Behind the blades of a bread slicer, the tops of the moving frames face the chute where people load bread. They need shutting off. Distances are back from the row of blades, and up along the blades from the drive's rocker axis, in mm.

1. Rear blade frame: back face at 48. Its blade fixings rise to 380. Below its top rail it is an open window, 400 wide; the rail's underside moves between 311 and 337 up.
2. A blade-changing tool 15 wide must go down between frame and guard, from above.
3. Walls 492 apart, each with a 4 thick bracket flat on it. The brackets' tapped M4 holes are 227 either side of centre at 370 up, faces at 66.5 back.
4. The hold-down comb's block, front face at 68, has tapped M4 holes 32.5 either side at 338 up. It has to be held square and central.
5. The hood's underside is at 431 up, above the guard.
6. A 12 mm finger must not pass below the guard.
7. Stainless surfaces only. 1,000 a year.

The brackets and the comb's block already define one plane, so the guard is a flat sheet clamped between them, from 66.5 to 68 mm back. That leaves 18.5 mm to the rear frame, enough for the 15 mm tool.

It runs from 307 mm up to 426 mm, 5 mm under the hood, and so covers the blade fixings at the top of their stroke. At the bottom a 13 mm lip folds toward the frame, to 7 mm from the plane of its back, and stiffens a sheet 482 mm long. The sheet ends 5 mm short of each wall.

The lip does not stop a finger. It faces the frame's open window, and the top rail rises to 28 mm above it, then comes down to within 3 mm of it. A 12 mm finger can pass below the guard to the rail and the blades, and a longer lip would still leave the blades open below it. The loaf comes through there, so no guard in this place can close it.

The chute's designer is therefore asked for a hinged cover, 500 mm wide and about 450 mm long, from the hood's back edge to the chute's end. A flap between the walls would strike the loaf guides, which stand further back on the chute. The cover has sides of its own, in line with the walls, and an end wall at the chute's end, so that its top stays more than 165 mm off the chute, the height of the tallest loaf. A flat lid would slope down onto the loaf and not shut. Shut, the cover leaves no gap over 10 mm, so a 12 mm finger can't get in. Its safety switch lets the motor run only with the cover shut, and locks it until the blades stand still, as they run on for a moment after the power is cut. The guard lies inside the cover and keeps its shape. Without the cover the need is missed, and the slicer must not be run.

1.5 mm 304, laser cut with one bend, does the rest of the job. All four 4.5 mm holes are cut in one set-up, so the comb's block is placed from the same sheet that is screwed to the walls.

The part in FreeCAD (millimetres):

```python
"""Head guard. Shuts off the frames' heads from the chute, and locates the comb's block; y (U in the names) runs back from the row of blades, and z (V) up along them from the rocker's axis."""

import math

import FreeCAD as App
import Part
from FreeCAD import Vector

HALF_W = 250
SIDE_T = 4
INSIDE = HALF_W - SIDE_T
SHEET_T, SHEET_BEND = 1.5, 1.5
LUG_T = 4
LUG_HOLE = 19
LUG_X = INSIDE - LUG_HOLE
COMB_ROD = (108, 348)
STRAP_W = 50
BLOCK_W = 80
BLOCK_U = (-40, 10)
BLOCK_V = (-35, 15)
BLOCK_SCREWS = [(x * (BLOCK_W + STRAP_W) / 4, BLOCK_U[0], sum(BLOCK_V) / 2) for x in (-1, 1)]
HEAD_GUARD_U, HEAD_GUARD_V, HEAD_GUARD_LEG, HEAD_LUG_V = COMB_ROD[0] + BLOCK_U[0], (307, 426), 13, 370

bend = SHEET_BEND + SHEET_T
bottom, top = HEAD_GUARD_V
half_length = INSIDE - LUG_T - 1


def point(u, v):
    return Vector(-half_length, u, v)


def bend_middle(radius):
    d = radius * math.sqrt(0.5)
    return point(HEAD_GUARD_U - bend + d, bottom + bend - d)


p1 = point(HEAD_GUARD_U - HEAD_GUARD_LEG, bottom)
p2 = point(HEAD_GUARD_U - bend, bottom)
p3 = point(HEAD_GUARD_U, bottom + bend)
p4 = point(HEAD_GUARD_U, top)
p5 = point(HEAD_GUARD_U - SHEET_T, top)
p6 = point(HEAD_GUARD_U - SHEET_T, bottom + bend)
p7 = point(HEAD_GUARD_U - bend, bottom + SHEET_T)
p8 = point(HEAD_GUARD_U - HEAD_GUARD_LEG, bottom + SHEET_T)

profile = Part.Wire([
    Part.LineSegment(p1, p2).toShape(),
    Part.Arc(p2, bend_middle(bend), p3).toShape(),
    Part.LineSegment(p3, p4).toShape(),
    Part.LineSegment(p4, p5).toShape(),
    Part.LineSegment(p5, p6).toShape(),
    Part.Arc(p6, bend_middle(SHEET_BEND), p7).toShape(),
    Part.LineSegment(p7, p8).toShape(),
    Part.LineSegment(p8, p1).toShape(),
])
guard = Part.Face(profile).extrude(Vector(2 * half_length, 0, 0))

holes = [
    Part.makeCylinder(2.25, SHEET_T, Vector(x, HEAD_GUARD_U, z), Vector(0, -1, 0))
    for x, z in [(x, HEAD_LUG_V) for x in (-LUG_X, LUG_X)] + [(x, COMB_ROD[1] + v) for x, _, v in BLOCK_SCREWS]
]

result = guard.cut(Part.makeCompound(holes))
Part.show(result)
```
